In a refrigerator's machine bay, a fan draws room air through a finned condenser. This piece holds both and makes the air pass through the fins. Datum: the condenser's centre, seen from the front.
- Condenser: 240 wide, 140 high, 64 deep. Its 7.94 mm tubes leave both ends at 16 before and behind centre, 16 and 48 above and below.
- Air enters from the rear; a slotted guard stands 36 behind centre.
- Fan, in front: 120 square, 25 deep, throat 116, four M4 screws at 105 pitch, 330 g.
- Tray: 72 below; its rear flange stands 17.5 high, with its inner face 34.9 behind centre. Bay ceiling: 86 above.
- 3.5 mm tapping screws come up through the tray 73 in front of centre, 100 left and 45 right.
- A drain pan stands on the tray from 69 right, its rear edge 66 in front of centre.
- Warm, dusty, sometimes damp. 3,000 a year.

Air takes the easy way round a coil, so the shroud closes the front, the top and both ends, and the tray closes the bottom. Apart from narrow slits, only the rear and the fan's opening are left. The slits are 3 mm high under both end walls and under the right-hand 56 mm of the front, and 2 mm wide along both ends of the top. It is laser-cut and folded from 1 mm galvanised sheet, which needs no coating in the damp bay.

The end walls touch the fin block and double as its tube plates: eight 8.14 mm holes in each take the tubes and carry the condenser, so it needs no brackets. The top clears the fins by 1 mm, leaving little for air to slip through.

The front stands 27 mm ahead of the fins. That space lets a round 116 mm fan opening draw on the corners of a rectangular coil. The fan bolts to the outside.

A 22 mm foot turns forward on the tray and takes both screws in 2.7 mm holes. It stops 65 mm right of centre, 4 mm before the drain pan.

The model, in CadQuery:

```python
"""Shroud. The origin is the cabinet's: the brief's datum, the condenser's centre, is at (-120, 528, 111). x runs right, y to the rear, z up."""

import cadquery as cq

DEPTH = 565
SKIN = 0.6
PLATE = 1
HEAVY = 1.5
BACK_Y = DEPTH - SKIN
BASE_Z = 36
PILOT = 2.7
FAN_BORE = 116
FAN_PITCH = 105
FAN_HOLE = 4.5
TUBE_D = 7.94
TUBE_PITCH = 32
FIN = 0.2
CONDENSER, CONDENSER_X, CONDENSER_FIN, CONDENSER_PASSES = (-120, 528, 111), 120, (64, 140), 4  # in two rows; air enters at the rear and leaves through the fan in front
SHROUD_Y = 468
TRAY_Z = BASE_Z + 2 * HEAVY
PAN = (80, 120, 45)
PAN_AT = (-11, 402, TRAY_Z)
SHROUD_SCREWS = [(CONDENSER[0] + x, SHROUD_Y - 13) for x in (-100, 45)]

left, right = (CONDENSER[0] + s * (CONDENSER_X + FIN / 2 + PLATE) for s in (-1, 1))
y, top, rear = SHROUD_Y, CONDENSER[2] + CONDENSER_FIN[1] / 2 + 2, BACK_Y - 2

# Front and sides, bent from one sheet
sides = (
    cq.Workplane("XY", origin=(0, 0, TRAY_Z + 3))
    .polyline([
        (left, rear), (left, y), (right, y), (right, rear),
        (right - PLATE, rear), (right - PLATE, y + PLATE),
        (left + PLATE, y + PLATE), (left + PLATE, rear),
    ])
    .close()
    .extrude(top - TRAY_Z - 6)
)
sides = sides.edges("|Z").edges(">>Y[1]").fillet(PLATE)
sides = sides.edges("|Z").edges("<Y").fillet(2 * PLATE)

# Top, front and foot
front = (
    cq.Workplane("YZ", origin=(left + 3, 0, 0))
    .polyline([
        (rear, top), (y, top), (y, TRAY_Z + PLATE), (y - 22, TRAY_Z + PLATE),
        (y - 22, TRAY_Z), (y + PLATE, TRAY_Z),
        (y + PLATE, top - PLATE), (rear, top - PLATE),
    ])
    .close()
    .extrude(right - left - 6)
)
front = front.edges("|X").edges(">>Z[-2]").edges("<Y").fillet(PLATE)
front = front.edges("|X").edges(">>Z[1]").edges(">Y").fillet(PLATE)
front = front.edges("|X").edges(">Z").edges("<Y").fillet(2 * PLATE)
front = front.edges("|X").edges("<Z").edges(">Y").fillet(2 * PLATE)

foot_end = PAN_AT[0] - PAN[0] / 2 - 4
foot_cut = cq.Workplane("XY", origin=(foot_end, y - 23, TRAY_Z)).box(
    right - foot_end, 25, 3, centered=False
)

fan_plane = cq.Workplane("XZ", origin=(CONDENSER[0], y, CONDENSER[2]))
fan_bore = fan_plane.circle(FAN_BORE / 2).extrude(5, both=True)
fan_holes = (
    fan_plane.rarray(FAN_PITCH, FAN_PITCH, 2, 2)
    .circle(FAN_HOLE / 2)
    .extrude(5, both=True)
)
tube_holes = (
    cq.Workplane("YZ", origin=(left - 5, CONDENSER[1], CONDENSER[2]))
    .rarray(TUBE_PITCH, TUBE_PITCH, 2, CONDENSER_PASSES)
    .circle((TUBE_D + 0.2) / 2)
    .extrude(right - left + 10)
)
screw_holes = (
    cq.Workplane("XY", origin=(0, 0, TRAY_Z - HEAVY))
    .pushPoints(SHROUD_SCREWS)
    .circle(PILOT / 2)
    .extrude(5)
)

shroud = (
    sides.union(front)
    .cut(foot_cut)  # its foot ends before the pan
    .cut(fan_bore)
    .cut(fan_holes)
    .cut(tube_holes)
    .cut(screw_holes)
)

result = shroud
```
